- Spaces ten steel rollers, 3 mm in diameter and 2.8 mm long, between two hardened tracks. Alternate rollers lean 45 degrees opposite ways.
- The track faces are 1.2 mm apart, with the roller line midway. Each has a 90 degree V-groove whose root would lie 2.12 mm from that line.
- At full stroke, the plates that limit the cage stand 42.25 mm apart. It needs a little room between them.
- The tracks reach 3.3 mm above and 3.75 mm below the line.
- It rolls along at half the table's speed, 250 mm/s at most, in light grease, and carries no outside load.
- A filled cage must hold its rollers while it is fed in from one end.
- 4,000 a year.

Ten tilted pockets that must also grip their rollers are costly to machine but simple to mould, so at 4,000 a year I mould the cage in acetal, which slides well on steel.

The web is 0.9 mm thick in the 1.2 mm gap. Sloping ribs, 2.8 mm across, stand in the V-grooves with about 0.15 mm of clearance, and so guide the cage and separate the rollers.

Each pocket is 3.2 mm in diameter and 3 mm long, tilted 45 degrees each way in turn. Its window is only 2.8 mm wide, so two lips overlap the roller by 0.1 mm a side: it snaps in and stays. The lips are shallow enough to strip off the mould's cores.

A pitch of 3.85 mm leaves 0.65 mm between pockets and makes the cage 39.45 mm long, with 2.8 mm to spare between the limiting plates.

The part in build123d (millimetres):

```python
"""Cage. Lies flat, as moulded. Each roller snaps past the lips of its window into a pocket that holds its tilt."""

from build123d import *

ROLLER_PITCH = 3.85
ROLLERS = 10
CAGE_H, CAGE_T, CAGE_END = 6.5, 0.9, 0.8
CAGE_RIB, CAGE_RIB_T = 1.9, 2.8  # spacers that ride in the grooves
POCKET_D, POCKET_L, POCKET_EDGE = 3.2, 3, 0.15  # a roller's pocket, tilted 45 degrees each way in turn
WINDOW_W, WINDOW_H, WINDOW_R = 2.8, 3.8, 0.6  # its mouth, whose lips overlap the roller by 0.1 a side
CAGE_L = (ROLLERS - 1) * ROLLER_PITCH + POCKET_D + 2 * CAGE_END
FOOT = (Align.CENTER, Align.CENTER, Align.MIN)


def outline(corners):
    """A sketch through corners (u, v), or (u, v, radius) where they are rounded."""
    with BuildSketch() as sketch:
        Polygon(*[c[:2] for c in corners], align=None)
        for u, v, radius in (c for c in corners if len(c) == 3):
            fillet(sketch.vertices().sort_by_distance((u, v, 0))[0], radius)
    face = sketch.sketch.face()
    return face if face.normal_at().Z > 0 else -face


def roller_places():
    return [(k - (ROLLERS - 1) / 2) * ROLLER_PITCH for k in range(ROLLERS)]


def make_pin(d, length, edge):
    with BuildPart() as pin:
        Cylinder(d / 2, length, align=FOOT)
        chamfer(pin.edges().filter_by(GeomType.CIRCLE), edge)
    return pin.part


pocket = make_pin(POCKET_D, POCKET_L, POCKET_EDGE)
flat = CAGE_RIB - CAGE_RIB_T / 2
half = [(CAGE_H / 2, CAGE_T / 2), (CAGE_RIB - CAGE_T / 2, CAGE_T / 2), (flat, CAGE_RIB_T / 2)]
top = half + [(-u, v) for u, v in half[::-1]]
with BuildPart() as cage:
    extrude(Plane.YZ * outline(top + [(u, -v) for u, v in top[::-1]]), CAGE_L / 2, both=True)
    with BuildSketch():
        with Locations([(x, 0) for x in roller_places()]):
            RectangleRounded(WINDOW_W, WINDOW_H, WINDOW_R)
    extrude(amount=CAGE_RIB_T, both=True, mode=Mode.SUBTRACT)
    with Locations(*[Pos(x, 0, 0) * Rot(45 * (-1) ** k, 0, 0) * Pos(0, 0, -POCKET_L / 2) for k, x in enumerate(roller_places())]):
        add(pocket, mode=Mode.SUBTRACT)

result = cage.part
```
